The floor closes the underside of an outdoor cabinet with five tenant bays and a service bay, admits conduit and must not be levered down to free the sealed covers. From the cabinet's centre and the inside of its back, the side walls stand at ±672.5 mm, stepping 5 mm inward from 123 mm out, and the covers' rivet tails reach back to 148 mm; gutters 28 mm wide drain through the floor from 131 mm out at x = -467, -257, -47, 213 and 423, each beside a divider tab that is spot welded to the floor's upper face 70 to 125 mm out, and a 40 mm hasp sits under the front edge at each bay centre. Tenant bays (x = -572, -362, -152, 318, 550) need closed openings of 50.4 and 62.7 mm, and the service bay (x = 83) of 75.4, 91.3 and 8 mm; 2,000 floors are made a year.

Conduit must get in, water must get out, and the edge must not give when pried. The floor is 1.5 mm galvanised steel, punched on a turret and folded: standard tools cut its thirteen knockouts, where a die would have to be 1.3 m long.

- **Flanges:** They stand 16 mm high on all four sides. Those at the back and ends give faces for spot welds, and the front one stiffens the edge. Its outer face lies 145.5 mm out, 2.5 mm behind the rivet tails. The end flanges stop at 120 mm, short of the step in the walls. The drains cut the front flange into six lengths, so between the end walls the floor hangs on its spot welds to the five divider tabs; without them the edge could be pried down.
- **Drains:** Five notches, 30 mm wide and open to the front, let the gutters through with 1 mm to spare at each side.
- **Knockouts:** Each disc is pushed inward by 1.2 of its 1.5 mm, so a blow from below frees it. The conduit knockouts are centred 68 mm out. The two large ones in the service bay are 110 mm apart, which leaves nearly 27 mm of steel between them.

The part in CadQuery (millimetres):

```python
"""Floor."""

import cadquery as cq

WIDTH = 1348
DEPTH = 152
SHEET = 1.5
BEND = 2
FLANGE = 16
PLAY = 0.3
HALF = SHEET / 2
FACE_H = DEPTH - SHEET
LIP_H = FACE_H - SHEET - PLAY
JOGGLE = 5
JOGGLE_H = 123
SIDE_FLANGE_H = (6, JOGGLE_H - 3)
PLAIN_W, LINE_W, BYPASS_W, GAP = 204, 254, 248, 6
COVER_W = [PLAIN_W, PLAIN_W, PLAIN_W, LINE_W, PLAIN_W, BYPASS_W]
BAY_X = [sum(COVER_W[:k]) + k * GAP + (w - WIDTH) / 2 for k, w in enumerate(COVER_W)]
GAP_X = [x + (w + GAP) / 2 for x, w in zip(BAY_X, COVER_W[:-1])]
PLAIN_X, LINE_X, BYPASS_X = BAY_X[:3] + BAY_X[4:5], BAY_X[3], BAY_X[5]
METER_X = PLAIN_X + [BYPASS_X]
KNOCKOUT_H = 1.2
KNOCKOUTS = [(x + dx, 68, d) for x in METER_X for dx, d in ((-40, 62.7), (45, 50.4))] + [(LINE_X - 55, 68, 91.3), (LINE_X + 55, 68, 75.4), (LINE_X + 112, 20, 8)]
GUTTER_W = 28
GUTTER_H = 131


def channel(workplane, low, high):
    """The section of a sheet bent to a U, its web on y = 0 and its flanges toward +y."""
    outer = BEND + SHEET
    return (
        workplane.moveTo(low, FLANGE)
        .lineTo(low, outer)
        .tangentArcPoint((outer, -outer))
        .lineTo(high - outer, 0)
        .tangentArcPoint((outer, outer))
        .lineTo(high, FLANGE)
        .lineTo(high - SHEET, FLANGE)
        .lineTo(high - SHEET, outer)
        .tangentArcPoint((-BEND, -BEND))
        .lineTo(low + outer, SHEET)
        .tangentArcPoint((-BEND, BEND))
        .lineTo(low + SHEET, FLANGE)
        .close()
    )


side, front = WIDTH / 2 - SHEET - HALF, LIP_H - 4  # the front flange clears the latch rivets

floor = channel(cq.Workplane("ZY"), 0, front + HALF).extrude(side - JOGGLE, both=True)
side_flanges = channel(
    cq.Workplane("XY", origin=(0, 0, SIDE_FLANGE_H[0])), -side - HALF, side + HALF
).extrude(SIDE_FLANGE_H[1] - SIDE_FLANGE_H[0])
floor = floor.union(side_flanges)

# the gutters drain here
floor = floor.cut(
    cq.Workplane("XZ")
    .pushPoints([(x, GUTTER_H + 20) for x in GAP_X])
    .rect(GUTTER_W + 2, 42)
    .extrude(2 * FLANGE, both=True)
)

# knockouts: discs pushed part of the way through the sheet
for x, h, d in KNOCKOUTS:
    disc = cq.Workplane("XZ", origin=(x, 0, h)).circle(d / 2).extrude(-KNOCKOUT_H)
    floor = floor.union(disc.translate((0, SHEET, 0))).cut(disc)

result = floor
```
